A tunnel rover has a cross member at each end of its body. Each holds two wheel drives back to back. Distances run from the member's middle.

- The body's sheet ends are cut to a 60 mm circle round the member.
- Each drive is a 54.2 mm cylinder from 14 to 86 mm out; its 59.5 mm flange stops against the member's end at 86.
- Two M8 screws, with 13 mm heads, enter threads in each drive at 23 and 38 mm. They lie on the side away from the body, 10° above level.
- An O-ring of 1.5 mm cord, 55 mm across, sits on the drive at 80 mm in a groove of 52 mm root.
- Motor leads pass to the body at the middle, through a bushing for a 14 mm hole.
- A bracket is welded round the middle of the outer side.
- Landing load: 118 N at a wheel 122 mm out. Mud and splashes.
- Two a year.

The drives need a straight, round seat in a member that gets welded. I use 60 × 4 mm tube in 6061-T6, sawn to 172 mm and cross-drilled, and bore it only after welding, because the heat distorts it.

Each end is bored to 54.4 mm, 74 mm deep. That gives the drive 0.2 mm of play and squeezes the O-ring's cord from 1.5 to 1.2 mm. A chamfer opens the mouth to 56 mm, so the 55 mm ring enters without being cut. The middle 24 mm keeps the full wall.

The bored wall is 2.8 mm. Landing bends it with 118 × 122 = 14.4 N m, about 2 MPa on 6,900 mm³, so strength doesn't decide it.

Spot faces of 14 mm, 1 mm deep, give the screw heads a flat seat. A 5 mm hole opposite the lead port vents the weld round the bracket. One shape serves both ends of the rover.

CAD program (CadQuery, mm):

```python
"""Axle tube."""

import math
import cadquery as cq

CLEAR = {2: 2.2, 2.5: 2.9, 3: 3.4, 4: 4.5, 5: 5.5, 6: 6.6, 8: 9}
TUBE_D, TUBE_L = 60, 172
TUBE_WALL, TUBE_BORE = 4, 54.4
CLAMP_S, CLAMP_ANGLE, CLAMP_SPOT_D, CLAMP_SPOT = (23, 38), 10, 14, 1
TUBE_PORT_D, WELD_VENT_D = 14, 5
SLEEVE_S = 14

CLAMP_WAY = cq.Vector(math.cos(math.radians(CLAMP_ANGLE)), 0, math.sin(math.radians(CLAMP_ANGLE)))
CLAMP_PLANE = cq.Plane(origin=CLAMP_WAY * (TUBE_D / 2), xDir=(0, 1, 0), normal=CLAMP_WAY)
CLAMP_PLACES = [(side * s, 0) for side in (-1, 1) for s in CLAMP_S]

tube = (
    cq.Workplane("XZ")
    .circle(TUBE_D / 2)
    .circle(TUBE_D / 2 - TUBE_WALL)
    .extrude(TUBE_L / 2, both=True)
)

# Bores from both ends, with a lead-in
bore = (
    cq.Workplane("XZ", origin=(0, TUBE_L / 2, 0))
    .circle(TUBE_BORE / 2)
    .extrude(TUBE_L / 2 - SLEEVE_S + 2)
)
tube = tube.cut(bore).cut(bore.mirror("XZ"))
tube = tube.faces("<Y or >Y").edges(cq.selectors.RadiusNthSelector(0)).chamfer(1.6 / 2)

# Clamp holes with flat spots
tube = (
    tube.copyWorkplane(cq.Workplane(CLAMP_PLANE))
    .pushPoints(CLAMP_PLACES)
    .cboreHole(CLEAR[8], CLAMP_SPOT_D, CLAMP_SPOT, depth=TUBE_WALL + 1)
)

# Weld vent and port
tube = (
    tube.copyWorkplane(cq.Workplane("YZ", origin=(TUBE_D / 2, 0, 0)))
    .circle(WELD_VENT_D / 2)
    .cutBlind(-(TUBE_WALL + 1))
)
tube = (
    tube.copyWorkplane(cq.Workplane("YZ", origin=(-TUBE_D / 2, 0, 0)))
    .circle(TUBE_PORT_D / 2)
    .cutBlind(TUBE_WALL + 2)
)

result = tube
```
